The key switch, charge gauge and charging socket of an outdoor carrier sit on its upright rear wall. They need a small roof against rain and falling soil. Places are sideways from the wall's middle and up from the ground.

- Key switch at 65 and socket at −65, both 325 high, collars up to 30 mm across; gauge at 0, 325 high, 58 across. The gauge stands 6 mm out from the wall, the switch's collar 10, the key in it 43 and the capped socket 13.
- An emergency stop at 140, 330 high, with a 40 mm head, must stay free for the hand. An aerial 32 across stands at −140.
- Two screw heads, 14 across, at ±60 and 401 high must stay reachable.
- Stand out from the wall by no more than 40 mm.
- The wall is 3 mm steel and is painted afterwards.
- 300 a year.

One strip of 2 mm S235, laser-cut and folded down at both ends, makes a roof and two cheeks with no seam to leak. It is welded to the wall before painting, so no screw holes go through into the hull.

The roof is 200 mm wide. That covers all three fittings and leaves 20 mm to the stop button's head. Its top lies 391 mm up, 3 mm below the screw heads and 37 mm above the gauge's rim.

It stands out 25 mm, further than the gauge and the switch's collar. The key, while it is in, reaches 18 mm past the roof, so its grip is left in the rain; the lock's face, 11 mm out, lies under the roof. The cheeks reach 50 mm down and taper from 25 mm to 8 mm at the foot. They end 341 mm up, just above the collars of switch and socket, so fingers can reach both from the side.

The model, in CadQuery:

```python
"""Switch hood.

x runs sideways from the wall's middle, y up from the roof's top (391 mm above the ground) and z out from the wall's face.
"""

import cadquery as cq

HOOD_W = 200
HOOD_OUT = 25
HOOD_H = 50
HOOD_FOOT = 8
HOOD_T = 2


def block(w, h, radius):
    """A block as deep as the hood that stands on the cheeks' lower ends, with its two upper corners rounded."""
    return (
        cq.Workplane("XY", origin=(0, -HOOD_H, 0))
        .box(w, h, HOOD_OUT, centered=(True, False, False))
        .edges("|Z and >Y")
        .fillet(radius)
    )


HOOD_BROW = 12  # the cheeks taper from here down

# folded sheet, with an inner radius of one thickness
hood = block(HOOD_W, HOOD_H, 2 * HOOD_T).cut(
    block(HOOD_W - 2 * HOOD_T, HOOD_H - HOOD_T, HOOD_T)
)

taper = (
    cq.Workplane("YZ")
    .polyline([(-HOOD_H, HOOD_FOOT), (-HOOD_BROW, HOOD_OUT), (-HOOD_H, HOOD_OUT)])
    .close()
    .extrude(HOOD_W, both=True)
)

result = hood.cut(taper)
```
